- Job: the flexible body of a vacuum suction cup. It joins a gripper's fitting to a soft sealing ring and carries the vacuum between them.
- Datum: the face of the fitting's hexagon, on which the body seats. From there the fitting has a stem 6.8 mm across and 4 mm long, then a head 9 mm across and 3 mm long, with a 3.5 mm bore.
- The sealing ring is closed-cell sponge, 25 mm across with a 6.5 mm hole. Its back lies 27 mm from the datum and needs an airtight seat near its rim.
- Travel: at least 8 mm toward the fitting with the face tilted 10° any way, for less than 6 N, springing back when vented.
- Load: 0.6 bar below ambient; 2.9 N payload with threefold reserve.
- Fitted by hand with at most 30 N, neck wetted; no tools.
- Work at up to 120 °C.
- Room: 28 mm across.
- 50,000 a year; low tooling cost.

The body must fold, seal and spring back, so it is one compression moulding in 50 Shore A silicone, which also stands 120 °C. A two-plate mould with loose cores keeps tooling cheap.

Two folds at 7.7 mm pitch and a flared lip give 11 mm of stroke; the tilted edge needs 8 + 12.5 × sin 10° = 10.2 mm. Valleys 1.2 mm thick bend easily, while 1.6 mm crests stay round under vacuum. To leave the core, the valleys stretch from 14.2 to 21.3 mm, by half.

The lip is a thin cone with a 20.5 mm mouth, wider than the folds' mean diameter of about 19 mm, so the folds don't pull the face off the work. Its flat land, 2 mm wide, seats the sponge.

The 6 mm throat grips the 6.8 mm stem. A lead-in opening to 9.4 mm admits the head, and a shoulder at 3.2 mm, with a 0.5 mm edge radius, springs in behind it. The 10 mm pocket takes the head. Push and grip forces remain to be tested.

CAD program (CadQuery, mm):

```python
"""Large bellows."""

import math
import cadquery as cq

height = 27
crest_d, crest_z, crest_r, pitch = 24.5, 11.9, 1.4, 7.7
valley_d, valley_rise, valley_r = 16.6, 4.1, 0.8
neck_d, neck_z, root_z, root_r = 15, 2.9, 6.4, 3
groove_d, groove_z, groove_r = 13.2, 1.6, 0.6
bead_d, bead_r = 14, 0.5
wall, crest_wall, hollow_r = 1.2, 1.6, 0.6  # the thicker crests stay round under vacuum
mouth_d = 20.5  # the lip is a thin cone, so the face seals a wider area than the folds pull over; its flat land, from here to the rim, carries the adhesive
throat_d, throat_l = 6, 3.2  # grips the 6.8 x 4 stem of a G1/8 push-on cup fitting, with room to spring in behind its head
lead_in, shoulder_r = 1.7, 0.5  # opens to 9.4 for that fitting's 9 mm head; 25 N seats the wetted neck, which then holds 24 N or more
pocket_d, pocket_z = 10, 8  # takes the head
FOLDS = 2  # full folds; the lip is the half
RIM_T = 0.3
EDGE_R = 0.5


def flank(a, b):
    """The ends of the straight line that leaves bend a and meets bend b at a tangent."""
    (ra, za, radius_a), (rb, zb, radius_b) = a, b
    heading = math.atan2(zb - za, rb - ra) - math.asin((radius_b - radius_a) / math.hypot(rb - ra, zb - za))
    right = cq.Vector(math.sin(heading), -math.cos(heading))
    return cq.Vector(ra, za) + right * radius_a, cq.Vector(rb, zb) + right * radius_b


def half_section(bends):
    """A sketch of straight flanks and arcs. A bend is (centre r, centre z, radius): a positive radius bulges outward, 0 is a corner."""
    sketch = cq.Workplane("XZ").moveTo(*bends[0][:2])
    for a, b in zip(bends, bends[1:]):
        start, end = flank(a, b)
        if a[2]:
            sketch = sketch.tangentArcPoint(start, relative=False)
        sketch = sketch.lineTo(end.x, end.y)
    return sketch.close()


def folds(crest_d, crest_r, valley_d, valley_r):
    """The bends of the crests and valleys, from the neck to the lip."""
    bends = []
    for fold in range(FOLDS):
        z = crest_z + fold * pitch
        bends.append((crest_d / 2 - crest_r, z, crest_r))
        bends.append((valley_d / 2 + valley_r, z + valley_rise, -valley_r))
    return bends


def skin_section():
    """The outside: end bead, groove, neck, its root, the folds, and the lip, which is as wide as the crests."""
    return half_section([
        (0, 0, 0),
        (bead_d / 2 - bead_r, bead_r, bead_r),
        (groove_d / 2 + groove_r, groove_z, -groove_r),
        (neck_d / 2 - EDGE_R, neck_z, EDGE_R),
        (neck_d / 2 + root_r, root_z, -root_r),
        *folds(crest_d, crest_r, valley_d, valley_r),
        (crest_d / 2, height - RIM_T, 0),
        (crest_d / 2, height, 0),
        (0, height, 0),
    ])


def chamber_section():
    """The air passage: lead-in, throat, retaining shoulder, pocket, the folds' hollows and the mouth, which is wider than the valleys."""
    throat, pocket = throat_d / 2, pocket_d / 2
    return half_section([
        (0, 0, 0),
        (throat + lead_in, 0, 0),
        (throat, lead_in, 0),
        (throat + shoulder_r, throat_l - shoulder_r, -shoulder_r),
        (pocket - EDGE_R, throat_l + EDGE_R, EDGE_R),
        (pocket + EDGE_R, pocket_z, -EDGE_R),
        *folds(crest_d - 2 * crest_wall, hollow_r, valley_d - 2 * wall, valley_r + wall),
        (mouth_d / 2, height, 0),
        (0, height, 0),
    ])


skin = skin_section().revolve(360, (0, 0), (0, 1))
chamber = chamber_section().revolve(360, (0, 0), (0, 1))

result = skin.cut(chamber)
```
